This is the carriage under a lifting column that slides sideways on two rails. Measured from the lifting column's centre (x along the rails, y to the rear), it rests on four runners at x ±38, y −20 and +125, each with four M4 threads on a 26 mm square; on top stand the column's 130 mm square foot, with M6 screws at ±57, ±57, and a skirt with M4 screws at x ±76, y −40 and +120. An actuator's M4 eye pulls from below at y +52, 75 mm out on the outer side, and a cable post 50 mm wide stands against a rear face at y +200 with two M5 screws 30 mm apart. The load is 350 N down and 120 Nm tipping forward; twenty are needed a year, half for each side of the machine.

Everything bolts to this one plate, so I mill it from 12 mm 6061. The thickness follows from the threads: the M6 screws of the lifting column get two diameters, and the two M5 threads in the rear edge keep 3.5 mm of metal above and below.

Strength is not the limit. The tipping load pulls on the rear runners with about 780 N, 68 mm behind the column's last screws. That is 53 Nm, or about 14 MPa across the 170 mm plate, less two screw holes.

The front runners lie under the column's foot, so their screw heads have to be sunk; I counterbore the actuator's and all the runners' holes alike. The actuator's hole is there on both sides, so the same plate serves either column. At the rear only a tongue 50 mm wide reaches out to the cable post, with 12 mm radii where it joins.

The part in FreeCAD (millimetres):

```python
"""Column table. The lifting column's centre is at x = 0, y = 310 here, and the plate's underside at z = 153."""

import math
import FreeCAD as App
import Part
from FreeCAD import Vector

CLEAR = {3: 3.4, 4: 4.5, 5: 5.5, 6: 6.6, 8: 9, 10: 11}
COUNTERBORE = {3: (6.5, 3.4), 4: (8, 4.4), 5: (9.5, 5.3), 6: (11, 6.4)}
SKIRT_BOLTS = [(x, y) for x in (-76, 76) for y in (270, 430)]
LIFT_Y = 310
LIFT_FOOT_BOLTS = [(x, y) for x in (-57, 57)
    for y in (-57, 57)]
TRACK_Y = (290, 435)
TABLE_W, TABLE_Y, TABLE_Z, RUNNER_X = 170, (245, 457), (153, 165), (-38, 38)
RUNNER_HOLES = [(x, y) for x in (-13, 13) for y in (-13, 13)]
PUSHER_Y = 362
PUSHER_PIN = 75
POST_W = 50
POST_Y = (510, 575)
POST_BOLTS = [(159, -15), (159, 15)]
ALONG_Y = Vector(0, 1, 0)


def middle(span):
    return (span[0] + span[1]) / 2


def length(span):
    return span[1] - span[0]


def pad(points, span):
    """A polygon's prism; a third number rounds that corner."""
    corners = [Vector(x, y, span[0]) for x, y, radius in points]
    wire = Part.makePolygon(corners + corners[:1])
    solid = Part.Face(wire).extrude(Vector(0, 0, length(span)))
    for x, y, radius in points:
        corner = Vector(x, y, middle(span))
        edge = min(solid.Edges, key=lambda e: e.CenterOfMass.distanceToPoint(corner))
        solid = solid.makeFillet(radius, [edge])
    return solid


def drill(diameter, span, spots):
    return [Part.makeCylinder(diameter / 2, abs(length(span)), Vector(x, y, min(span))) for x, y in spots]


def counterbore(size, span, spots):
    """A cap screw's hole; the head sinks in at the first end of span."""
    diameter, depth = COUNTERBORE[size]
    head = (span[0], span[0] + math.copysign(depth, length(span)))
    return drill(CLEAR[size], span, spots) + drill(diameter, head, spots)


def around(centre, spots):
    return [(centre[0] + x, centre[1] + y) for x, y in spots]


RUNNER_BOLTS = [spot for x in RUNNER_X for y in TRACK_Y for spot in around((x, y), RUNNER_HOLES)]

side = [(TABLE_W / 2, TABLE_Y[0], 8), (TABLE_W / 2, TABLE_Y[1], 8), (POST_W / 2, TABLE_Y[1], 12), (POST_W / 2, POST_Y[0], 2)]
part = pad(side + [(-x, y, r) for x, y, r in side[::-1]], TABLE_Z)
holes = counterbore(4, TABLE_Z[::-1], RUNNER_BOLTS + [(-PUSHER_PIN, PUSHER_Y), (PUSHER_PIN, PUSHER_Y)])
holes += drill(6, TABLE_Z, around((0, LIFT_Y), LIFT_FOOT_BOLTS))
holes += drill(4, TABLE_Z, SKIRT_BOLTS)
holes += [Part.makeCylinder(5 / 2, 13, Vector(x, POST_Y[0] - 13, z), ALONG_Y) for z, x in POST_BOLTS]

result = part.cut(holes)
Part.show(result)
```
